A raking stay props each tower of a field gantry against side force. Its head ends beside the tower's top beam, not under it. Design the piece that carries the stay's force across to the beam; one goes on each side of the stay, eight a year in all.

Measured from the upper edge of the beam's side face:
- The beam is 100 mm square, with 10 mm corner radii
- The stay is 60 mm square; its centre line starts 45 mm out from the face and leans outward by 18.7° going down
- A 15 mm plate, 90 mm wide, lies on top of both
- Stay force: up to 9.4 kN, push or pull
- All neighbours are weldable steel, painted after assembly, and stand outdoors

With the top plate alone, the stay's vertical 8.9 kN would act 45 mm outside the beam and bend that plate at 8.9 × 45 / 3.375 = 119 MPa, with a springy joint as the result. A flat plate on each side of the stay carries the force on edge instead, in shear and in bending in its own plane, where it is stiff.

The plate follows its two neighbours. One edge runs 90 mm down the beam's face, 80 mm of it on the flat below the corner radius. The outer edge leans with the stay and stops 7 to 9 mm short of the stay's far edge, about where the tube's corner starts to round, so it can be welded there. The lower edge slopes out to the stay, 125 mm below the top.

At 6 mm thick the shear along the beam is 4,450 / (80 × 6) = 9 MPa. The stay's centre line passes 59 mm from the middle of that 80 mm flat, so half its force also bends each plate there, at 4,700 × 59 / (6 × 80² / 6) = 43 MPa. The force's level part adds 1,500 / (80 × 6) = 3 MPa. Even without the top plate's help, these 46 MPa are far below the 355 MPa at which S355 yields. It is laser-cut from S355, with no holes and no bends, so the same piece serves either side.

The model, in build123d:

```python
"""Stay gusset. Two of these lead the stay's force straight into the top beam."""

from build123d import *

GUSSET_T, GUSSET = 6, [(0, 0), (0, -90), (55, -125), (110, -125), (70, 0)]  # from the top beam's upper edge


def outline(points, radius=0):
    """A polygon, with its corners rounded."""
    with BuildSketch() as sketch:
        add(Face(Wire.make_polygon(points)))
        if radius:
            fillet(sketch.vertices(), radius)
    return sketch.sketch


def prism(sketch, z0, z1, plane=Plane.XY, mode=Mode.ADD):
    """A sketch on a plane, from one height over that plane to another."""
    extrude([face.moved(plane.offset(z0).location) for face in sketch.faces()], z1 - z0, dir=plane.z_dir, mode=mode)


with BuildPart() as p:
    prism(outline(GUSSET), -GUSSET_T / 2, GUSSET_T / 2)

result = p.part
```
